Please design the end bracket of a low-profile PCIe card. Sizes in mm: x runs back from the board's front edge, y up from its contact tips, z forward from its back face.

- Standard outline: 0.86 thick, outer face x -1.9, y -11.4 to 67.8, z -1.91 to 16.51. Tongue 10.2 wide below y -3.7, full width from 0.4, bent 5° outward at -6.5.
- Ear: underside y 67.8, 11.43 outward, z 2.4 to 20.82. Screw slot 4.42 wide, its round end centred on x -8.25, z 16.5, open at the ear's end. Dimple 1.6 x 0.7, downward, x -10.4, z 5.4.
- Port cage passing through: 44.25 x 11.26, centred y 36.25, z 8.24. Its spring fingers stand 0.70 out and must be pressed in 0.25.
- Board: 1.57 thick, 3.2 holes at x 7.5, y 9.4 and 63.3; 2.67 free behind.

Each of four cables pulls with 30 N. We need 20,000 a year.

The host fixes the outline, so my choices are the window, the hold on the board and the stiffness. The fingers stand 0.70 mm out and need 0.25 mm of squeeze, so the window clears the cage by 0.45 mm all round: 45.15 x 12.16 mm.

That leaves only 2.19 mm of sheet in front of the window. I fold a rib back along that edge, 3.7 mm deep and 56.6 mm long, to stiffen it.

Two tabs, 7.9 mm wide, fold behind the board. A bare 0.86 mm sheet holds under two turns of M3 thread, so each tab has a drawn collar, which gives 1.86 mm. It stays inside the 2.67 mm allowed. Reliefs 1.3 mm wide end the bends cleanly.

The material is DC01 steel, which draws well, stamped in a progressive die and then nickel plated, so that the fingers touch a conducting face that resists rust. Three hexagonal vents, 3.8 mm across, sit above the window.

The model, in FreeCAD:

```python
"""Bracket."""

import FreeCAD as App
import Part
from FreeCAD import Vector
from math import cos, radians, sin, tan

BOARD_H = 68.9
BOARD_T = 1.57
SCREW_X = 7.5
SCREW_YS = (9.4, 63.3)
BRACKET_L, BRACKET_W, BRACKET_T, BRACKET_R = 79.2, 18.42, 0.86, 0.45
BRACKET_X, BRACKET_Z, TIP_Y = -1.9, 7.3, -11.4
TONGUE_W, TONGUE_R, TONGUE_Y, TAPER_Y, KINK_Y, KINK_ANGLE = 10.2, 1.9, -3.7, 0.4, -6.5, 5
EAR_L, EAR_Z, EAR_SLOT_W, EAR_SLOT_X, EAR_SLOT_Z = 11.43, 2.4, 4.42, -8.25, 16.5
DIMPLE_AT, DIMPLE_D, DIMPLE_H = (-10.4, 5.4), 1.6, 0.7
RIB_YS, RIB_L, RELIEF_W, RELIEF_DEPTH = (6.1, 62.7), 3.7, 1.3, 0.45
TAB_YS, TAB_W, TAB_END, COLLAR_H = (9.2, 63.2), 7.9, 12, 1.0
VENT_AF, VENTS_AT = 3.8, [(64.55, -3.75), (61.65, 0), (64.55, 3.75)]
PORTS, PORT_PITCH, PORT_H, CAGE_Y, CAGE_T = 4, 11, 10.76, 36.25, 0.25
CAGE_H = 12.3
WINDOW_GAP = 0.45  # the bracket presses the fingers in by 0.25
TOP_Y = TIP_Y + BRACKET_L
CAGE_W = PORTS * PORT_PITCH + CAGE_T
ROOF_Z = CAGE_H - CAGE_T
FLOOR_Z = ROOF_Z - PORT_H
MOUTH_Z, MOUTH_H = FLOOR_Z + PORT_H / 2, PORT_H + 2 * CAGE_T


def prism(points, direction):
    """A closed polygon, extruded."""
    return Part.Face(Part.makePolygon(points + points[:1])).extrude(direction)


def fillet(shape, radius, *points):
    """Round the edges whose middles are nearest to the points."""
    edges = [min(shape.Edges, key=lambda e: e.CenterOfMass.distanceToPoint(p)) for p in points]
    return shape.makeFillet(radius, edges)


def span(low, high, radius, axis):
    """A plate between its limits, with rounded corners."""
    size = high - low
    plate = Part.makeBox(size.x, size.y, size.z, low)
    edges = [e for e in plate.Edges if abs(e.tangentAt(e.FirstParameter).dot(axis)) > 0.99]
    return plate.makeFillet(radius, edges)


def flange(y, length, leg_z, outer_z, inner_z, end_x, corner_r):
    """A flange bent back (+x) from the strip, with rounded free corners."""
    middle = y + length / 2
    end_z = (outer_z + inner_z) / 2
    shape = prism([
        Vector(BRACKET_X, y, leg_z),
        Vector(BRACKET_X, y, outer_z),
        Vector(end_x, y, outer_z),
        Vector(end_x, y, inner_z),
        Vector(BRACKET_X + BRACKET_T, y, inner_z),
        Vector(BRACKET_X + BRACKET_T, y, leg_z),
    ], Vector(0, length, 0))
    shape = fillet(shape, BRACKET_R + BRACKET_T, Vector(BRACKET_X, middle, outer_z))
    shape = fillet(shape, BRACKET_R, Vector(BRACKET_X + BRACKET_T, middle, inner_z))
    return fillet(shape, corner_r, Vector(end_x, y, end_z), Vector(end_x, y + length, end_z))


t, r = BRACKET_T, BRACKET_R
x, back, front = BRACKET_X + t / 2, BRACKET_Z - BRACKET_W / 2, BRACKET_Z + BRACKET_W / 2
ear_tip, ear_end = BRACKET_X - EAR_L, EAR_Z + BRACKET_W
tongue = [BRACKET_Z + side * TONGUE_W / 2 for side in (-1, 1)]
tabs = [(y - TAB_W / 2, y + TAB_W / 2) for y in TAB_YS]

# Strip with its kinked tongue and its ear, trimmed to its outline
lean = radians(KINK_ANGLE)
tip_x = x - (KINK_Y - TIP_Y) * tan(lean)
tip_dx, tip_dy = t / 2 * cos(lean), t / 2 * sin(lean)
bend_x, bend_y = x - 2.5 * t, KINK_Y + 2.5 * t * tan(lean / 2)
outer, inner = [
    [Vector(bend_x + radius * cos(a), bend_y - radius * sin(a), back) for a in (lean, lean / 2, 0)]
    for radius in (3 * t, 2 * t)
]
middle_z = (back + ear_end) / 2
tip = Part.makePolygon([
    inner[0],
    Vector(tip_x - tip_dx, TIP_Y + tip_dy, back),
    Vector(tip_x + tip_dx, TIP_Y - tip_dy, back),
    outer[0],
])
body = Part.makePolygon([
    outer[2],
    Vector(BRACKET_X + t, TOP_Y + t, back),
    Vector(ear_tip, TOP_Y + t, back),
    Vector(ear_tip, TOP_Y, back),
    Vector(BRACKET_X, TOP_Y, back),
    inner[2],
])
outline = Part.Wire(
    tip.Edges
    + [Part.Arc(outer[0], outer[1], outer[2]).toShape()]
    + body.Edges
    + [Part.Arc(inner[2], inner[1], inner[0]).toShape()]
)
strip = Part.Face(outline).extrude(Vector(0, 0, ear_end - back))
strip = fillet(strip, r + t, Vector(BRACKET_X + t, TOP_Y + t, middle_z))
strip = fillet(strip, r, Vector(BRACKET_X, TOP_Y, middle_z))

across = Vector(ear_tip, 0, 0)
face = prism([Vector(0, y, z) for y, z in [
    (TIP_Y - 1, tongue[0]), (TONGUE_Y, tongue[0]), (TAPER_Y, back),
    (tabs[0][0], back), (tabs[0][0], r), (tabs[0][1], r), (tabs[0][1], -t),
    (tabs[1][0], -t), (tabs[1][0], r), (tabs[1][1], r), (tabs[1][1], EAR_Z),
    (BOARD_H, EAR_Z), (BOARD_H, front), (RIB_YS[1], front), (RIB_YS[1], front - t - r),
    (RIB_YS[0], front - t - r), (RIB_YS[0], front), (TAPER_Y, front),
    (TONGUE_Y, tongue[1]), (TIP_Y - 1, tongue[1]),
]], across)
for y in (tabs[0][0] - RELIEF_W, tabs[0][1], tabs[1][0] - RELIEF_W):
    face = face.cut(span(
        Vector(ear_tip, y, back - 1), Vector(0, y + RELIEF_W, r + RELIEF_DEPTH),
        RELIEF_W / 2.5, Vector(1, 0, 0),
    ))
for y in (RIB_YS[0] - RELIEF_W, RIB_YS[1]):
    face = face.cut(span(
        Vector(ear_tip, y, front - t - r - RELIEF_DEPTH), Vector(0, y + RELIEF_W, front + 1),
        RELIEF_W / 2.5, Vector(1, 0, 0),
    ))
face = fillet(
    face, 1,
    Vector(ear_tip / 2, TAPER_Y, back),
    Vector(ear_tip / 2, tabs[0][0] - RELIEF_W, back),
    Vector(ear_tip / 2, TAPER_Y, front),
    Vector(ear_tip / 2, RIB_YS[0] - RELIEF_W, front),
)
window_y, window_z = CAGE_W / 2 + WINDOW_GAP, MOUTH_H / 2 + WINDOW_GAP
window = span(
    Vector(ear_tip, CAGE_Y - window_y, BOARD_T + MOUTH_Z - window_z),
    Vector(0, CAGE_Y + window_y, BOARD_T + MOUTH_Z + window_z),
    r, Vector(1, 0, 0),
)
face = face.cut(window)
vent_r = VENT_AF / 2 / cos(radians(30))
for y, z in VENTS_AT:
    face = face.cut(prism([
        Vector(0, y + vent_r * sin(radians(a)), BRACKET_Z + z + vent_r * cos(radians(a)))
        for a in range(0, 360, 60)
    ], across))
bracket = strip.common(face)
bracket = fillet(bracket, TONGUE_R, *[Vector(tip_x, TIP_Y, z) for z in tongue])

# Ear with the open slot for the host's screw, and its locating dimple
slot_x0, slot_x1 = EAR_SLOT_X - EAR_SLOT_W / 2, EAR_SLOT_X + EAR_SLOT_W / 2
slot_sides = Part.makePolygon([
    Vector(slot_x0, TOP_Y, EAR_SLOT_Z),
    Vector(slot_x0, TOP_Y, ear_end + 1),
    Vector(slot_x1, TOP_Y, ear_end + 1),
    Vector(slot_x1, TOP_Y, EAR_SLOT_Z),
])
slot_end = Part.Arc(
    Vector(slot_x1, TOP_Y, EAR_SLOT_Z),
    Vector(EAR_SLOT_X, TOP_Y, EAR_SLOT_Z - EAR_SLOT_W / 2),
    Vector(slot_x0, TOP_Y, EAR_SLOT_Z),
)
slot = Part.Face(Part.Wire(slot_sides.Edges + [slot_end.toShape()])).extrude(Vector(0, t, 0))
ear = span(
    Vector(ear_tip, TOP_Y, front - 3), Vector(BRACKET_X - t - r / 2, TOP_Y + t, ear_end),
    1, Vector(0, 1, 0),
)
bracket = bracket.fuse(ear).removeSplitter().cut(slot)
bracket = fillet(bracket, 1, Vector(ear_tip, TOP_Y + t / 2, EAR_Z))
bracket = fillet(
    bracket, 0.6,
    Vector(slot_x0, TOP_Y + t / 2, ear_end),
    Vector(slot_x1, TOP_Y + t / 2, ear_end),
)
bulge = Part.makeCone(
    DIMPLE_D / 2 + DIMPLE_H, DIMPLE_D / 2, DIMPLE_H,
    Vector(DIMPLE_AT[0], TOP_Y, DIMPLE_AT[1]), Vector(0, -1, 0),
)
bracket = bracket.fuse(bulge).cut(bulge.translated(Vector(0, t, 0)))

# Stiffening rib, and two tabs behind the board with tapped collars
bracket = bracket.fuse(
    flange(RIB_YS[0], RIB_YS[1] - RIB_YS[0], front - t - r - 0.1, front, front - t, BRACKET_X + RIB_L, 0.8)
)
for y, _ in tabs:
    bracket = bracket.fuse(flange(y, TAB_W, r + 0.1, -t, 0, TAB_END, 1.2))
for y in SCREW_YS:
    base = Vector(SCREW_X, y, -(t + COLLAR_H))
    bracket = bracket.fuse(Part.makeCylinder((3 + t) / 2, t + COLLAR_H, base))
    bracket = bracket.cut(Part.makeCylinder(3 / 2, t + COLLAR_H, base))

result = bracket.removeSplitter()
Part.show(result)
```
